We need the moving plate of a simulator platform; it joins three actuator blocks below to a cabin above. Take the plate's centre as datum, with three equal corners 120° apart, and read points as (radius, offset) in mm.

Each block is 276 × 176, with its outer face at radius 590. It takes M8 screws from below at (568/436, ±115), which enter the plate by 9.5, and two 8 mm dowels at (502, ±118). The cabin's M10 bolts come from above at (535/455, ±40). Under them the blocks are hollow for at least 28.

The cabin weighs 500 kg and normally stands over the blocks. During set-up the same load may stand on the very middle, where the plate may sink 5 mm. It is used indoors. Yearly need: 100.

Stiffness under a load on the middle settles the material. In 10 mm S235 the sag is estimated at 3.6 mm, still to be tested. Aluminium of the same thickness has a third of the stiffness and would sag about 11 mm, well past the 5 mm allowed.

Ten millimetres also takes the 9.5 mm of M8 screw without it standing out on top, and gives the cabin's M10 bolts nearly one diameter of thread. Those threads go right through, because a long bolt can run on into the hollow block.

The M8 holes have a lead-in on the underside as well as on top, 0.5 mm deep and 9 mm wide at its mouth. Their screws enter from below, and with a lead-in on top only they would meet the thread at a sharp edge. That leaves 9 mm of thread on each screw.

The outline is a triangle with cut corners: short edges 260 mm long, 618 mm from the centre, 28 mm beyond the blocks. It is laser-cut, then drilled, tapped and reamed; the three slots are milled, as a laser does not hold their width closely enough. At each block one 8.02 mm hole fixes the position, and an 8.05 × 10 mm slot fixes the angle without demanding an exact dowel distance.

The part in build123d (millimetres):

```python
"""Top plate."""

from build123d import *

LEAD_IN = 0.5
CORNERS = (0, 120, 240)
PLATE_END, PLATE_EDGE = 260, 0.5
TOP_R, TOP_T = 618, 10  # steel: the rated load sags it 3.6 if it stands on the very middle; a cabin's frame is bolted over the blocks
PAYLOAD_HOLES = [(x, y) for x in (-40, 40) for y in (55, 135)]  # M10, over each block's pocket, into which a long bolt runs on
BLOCK_INSET = 28
BLOCK_SCREWS = [(x, y) for x in (-115, 115) for y in (22, 154)]
BLOCK_DOWELS = [(-118, 88), (118, 88)]
DOWEL_D = 8
DOWEL_SEAT, DOWEL_SLOT_L, DOWEL_SLOT_W = DOWEL_D + 0.02, 10, DOWEL_D + 0.05  # in the plate: a reamed hole places each block, and a slot that points at it clocks the block
DOWN = (Align.CENTER, Align.CENTER, Align.MAX)
CUT, FLIP = Mode.SUBTRACT, Rot(180, 0, 0)


def spots(place, points):
    return [tuple((place * Pos(x, y)).position)[:2] for x, y in points]


def at_corners(radius, points):
    return [p for a in CORNERS for p in spots(Rot(0, 0, a) * Pos(0, -radius), points)]


def dowel_holes(radius):
    return at_corners(radius - BLOCK_INSET, BLOCK_DOWELS[:1])


def dowel_slots(radius):
    return [Rot(0, 0, a) * Pos(0, BLOCK_INSET - radius) * Pos(*BLOCK_DOWELS[1]) for a in CORNERS]


def plate_outline(radius):
    return at_corners(radius, [(-PLATE_END / 2, 0), (PLATE_END / 2, 0)])


def sink(d, depth, lead=0):
    """A round hole down from each current place, with a lead-in."""
    Cylinder(d / 2, depth, align=DOWN, mode=CUT)
    if lead:
        Cone(d / 2, d / 2 + lead, lead, align=DOWN, mode=CUT)


def on(z, points, down=False):
    return Locations(*[Pos(x, y, z) * (FLIP if down else Pos()) for x, y in points])


TOP_TAPS = {8: at_corners(TOP_R - BLOCK_INSET, BLOCK_SCREWS), 10: at_corners(TOP_R - BLOCK_INSET, PAYLOAD_HOLES)}

with BuildPart() as plate:
    with BuildSketch():
        Polygon(*plate_outline(TOP_R), align=None)
    extrude(amount=TOP_T)
    chamfer(plate.edges().filter_by(Plane.XY), PLATE_EDGE)
    with BuildSketch():
        with Locations(*dowel_slots(TOP_R)):
            SlotOverall(DOWEL_SLOT_L, DOWEL_SLOT_W)
    extrude(amount=TOP_T, mode=CUT)
    chamfer(plate.edges(Select.LAST).filter_by(Plane.XY), LEAD_IN)
    for d, points in TOP_TAPS.items():
        with on(TOP_T, points):
            sink(d, TOP_T, LEAD_IN)
    with on(0, TOP_TAPS[8], down=True):  # the blocks' screws enter from below
        sink(8, LEAD_IN, LEAD_IN)
    for z, down in ((0, True), (TOP_T, False)):
        with on(z, dowel_holes(TOP_R), down):
            sink(DOWEL_SEAT, TOP_T, LEAD_IN)

result = plate.part
```
